In a coaxial toy helicopter a 1.96 mm ground steel shaft runs inside a rotor tube that turns the opposite way, and a bush at each end of the tube keeps the two concentric. The bush is pressed into a moulded acetal hub, 5.4 mm outside at the smaller end, whose bore is made to suit it, and the tube's end face, a ring from 2.4 to 2.66 mm in diameter, must stop squarely on it. Relative speed is 6,600 rpm, side load about 0.6 N at full throttle and 1.3 N at stall, lubrication one drop of oil at assembly, the shaft is threaded through blind by hand, and the yearly need is 200,000.

Sliding speed is π x 1.96 mm x 110 rev/s = 0.68 m/s. With 1.0 mm of straight bore, 0.6 N gives about 0.3 MPa. Oiled brass carries that easily, and free-cutting C360 is turned complete from bar.

The bore is 2.0 mm, which gives 0.04 mm of play on the shaft. The outside is 3.6 mm: large enough to form a shoulder for the tube, and small enough to leave 0.9 mm of acetal in the 5.4 mm hub. The length is 1.6 mm.

Both ends of the bore have a lead-in, because the shaft is passed through blind. Each opens the bore by only 0.15 mm a side, to 2.3 mm. The flat face therefore starts inside the tube's 2.4 mm ring, and the whole ring bears. A flare of 0.3 mm a side would open to 2.6 mm and leave it almost nothing to stop on. The outer edges are chamfered 0.1 mm for pressing in.

CAD program (OpenSCAD, mm):

```openscad
// Guide bush.

$fn = 96;

LEAD_IN = 0.3;
SHAFT_BORE = 2;
BUSH_CHAMFER = 0.1;
// 3.6 is the size over a knurl, which is not modelled: the outside is drawn plain;
// the bore's lead-ins leave a face for the tube's end to stop on
GUIDE_D = 3.6;
GUIDE_L = 1.6;
GUIDE_FLARE = 0.15;

module guide_bush() {
    r = GUIDE_D / 2;
    bore_r = SHAFT_BORE / 2;

    rotate_extrude()
        polygon([
            // Chamfered outside
            [r - BUSH_CHAMFER, 0],
            [r, BUSH_CHAMFER],
            [r, GUIDE_L - BUSH_CHAMFER],
            [r - BUSH_CHAMFER, GUIDE_L],
            // Reamed, with a lead-in at each end.
            [bore_r + GUIDE_FLARE, GUIDE_L],
            [bore_r, GUIDE_L - LEAD_IN],
            [bore_r, LEAD_IN],
            [bore_r + GUIDE_FLARE, 0]
        ]);
}

guide_bush();
```
